Three motor leads, each 1.5 mm thick and 2.8 mm apart in a row, pass through a cast aluminium web and must not chafe on its edge. The web is 3 mm thick. Its window is a round-ended slot, 9.2 x 3.4 mm on the side from which the part is fitted and about 9.5 x 3.7 mm on the other, with the leads along its middle. They are already soldered at one end and threaded through the window when this part goes in, and their free ends carry on past a brake. The place reaches about 120 °C and the motor vibrates. We build 20,000 motors a year, with one such window in each.

The leads are in place first, so a closed grommet would have to be threaded over all three. I slit each hole to the rim instead, 0.7 mm wide, and the part clips on from the side. A 1.5 mm lead does not slip back out through a 0.7 mm slit by itself.

EPDM suits the heat, and moulding forms holes and slits in one shot.

The plug is 9.5 x 3.7 mm and 3 mm long, as deep as the web. It is squeezed at the window's narrow side and relaxes toward the wide one, so the taper holds it in. A head 1 mm thick overhangs the window by 0.8 mm at each end and stops the plug from going through. The holes are 1.5 mm, the leads' own size, so nothing rattles.

The model, in CadQuery:

```python
"""Front grommet.

The origin lies on the motor's axis, 23.6 mm from the middle of the window; z = 0 is the web's face under the head, and the plug points to -z.
"""

import cadquery as cq

WEB_T = 3
LEAD_ANGLE = 228
LEAD_D = 1.5
LEAD_PITCH = 2.8
LEAD_R = 23.6
FRONT_WINDOW = (LEAD_R, 9.2, 3.4)
GROMMET_HEAD, GROMMET_SQUEEZE, GROMMET_SLIT = 1, 0.15, 0.7

# A lead's place in the window: its row lies at radius r from the motor's axis, and along is measured from the row's middle.
PHASE_PLACES = [(LEAD_R, k * LEAD_PITCH) for k in (-1, 0, 1)]


def window_outline(window, grow=0, longer=0):
    r, length, width = window
    return cq.Workplane("XY").center(r, 0).slot2D(length + 2 * grow + 2 * longer, width + 2 * grow, 90)


def grommet(window, wall, places, d):
    """Each hole is slit to the rim, so the grommet clips on to leads that are already in place."""
    head = window_outline(window, longer=0.8).extrude(GROMMET_HEAD)
    plug = window_outline(window, grow=GROMMET_SQUEEZE).extrude(-wall)
    holes = cq.Workplane("XY").pushPoints(places).circle(d / 2).extrude(1.5 * wall, both=True)
    slits = (
        cq.Workplane("XY")
        .pushPoints([(x + window[2] / 2, y) for x, y in places])
        .rect(window[2], GROMMET_SLIT)
        .extrude(1.5 * wall, both=True)
    )
    return head.union(plug).cut(holes).cut(slits).rotate((0, 0, 0), (0, 0, 1), LEAD_ANGLE)


result = grommet(FRONT_WINDOW, WEB_T, PHASE_PLACES, LEAD_D)
```
